Visitors should see a rover's legs working through its deck, and keep their fingers off the front tyres. This is the foremost of three deck panels; one is needed.

Datum: the rover's middle, x across, y negative toward the front. The panel rests on two bosses with M4 threads at (±84, -168), and on two bars at x = ±44 that end at y = -135.7. The next panel begins at y = -83. At the top of their travel the tyres reach x = ±214 and y = -216, and stay 16 mm below the deck. Sensors on the nose, within x = ±26 and from y = -203 forward, must stay open from above.

The panel may reach x = ±235 and y = -255. The front of a tower's flat base rests on it, within x = ±64 and from y = -188 back. Otherwise it sees light handling only, in dry halls and yards.

The panel must be clear, flat and cheap to make once, which points to laser-cut acrylic. At 3 mm it is stiff enough for light handling, and the tower's base lies flat on it. Its weakness is a hard knock, as acrylic is brittle in a warm hall as well as in frost.

It is 432 mm wide and runs forward to y = -240, so that it covers the tyres even at the top of their travel. In the middle the front edge steps back to y = -200, behind the sensors, over a width of about 80 mm. The step widens forward in a slope to two wings over the wheels.

The outline has no sharp inner corner, where acrylic would crack first: the notch is rounded with 40 mm and the wings with 80 and 40 mm. The rear edge stops at y = -85 and leaves a 2 mm seam to the next panel.

Two 4.5 mm holes give the M4 screws some play, and the bars support the panel's rear.

The part in CadQuery (millimetres):

```python
"""Front deck."""

import math
import cadquery as cq

PITCH = 8
CLEAR_M4 = 4.5
AXLE_PITCH = 21 * PITCH
AXLES_Y = (-AXLE_PITCH, 0, AXLE_PITCH)
BAY_Y = AXLE_PITCH / 2
DECK_BOSS_X = 84
DECK_T = 3
DECK_X = 216
DECK_FRONT = -240
DECK_SEAM = 2
DECK_NOTCH_X, DECK_NOTCH_Y, DECK_WING_X = 50, -200, 130
DECK_FRONT_R = 40
DECK_SCREWS = [(x, y) for y in AXLES_Y for x in (-DECK_BOSS_X, DECK_BOSS_X)]


def deck_panel(corners, rounds, axle_y):
    """A panel from the corners of its left half, with the holes that fall within it."""
    outline = corners + [(-x, y) for x, y in reversed(corners)]
    panel = cq.Workplane("XY").polyline(outline).close().extrude(DECK_T)
    for (x, y), r in zip(corners, rounds):
        panel = (
            panel.edges("|Z")
            .filter(lambda e: math.dist((abs(e.Center().x), e.Center().y), (x, y)) < 0.01)
            .fillet(r)
        )
    return (
        panel.faces(">Z")
        .workplane(origin=(0, 0, 0))
        .pushPoints([p for p in DECK_SCREWS if abs(p[1] - axle_y) < BAY_Y])
        .hole(CLEAR_M4)
    )


corners = [(DECK_NOTCH_X, DECK_NOTCH_Y), (DECK_WING_X, DECK_FRONT), (DECK_X, DECK_FRONT), (DECK_X, -BAY_Y - DECK_SEAM / 2)]

result = deck_panel(corners, (DECK_FRONT_R, 2 * DECK_FRONT_R, DECK_FRONT_R, 4), AXLES_Y[0])
```
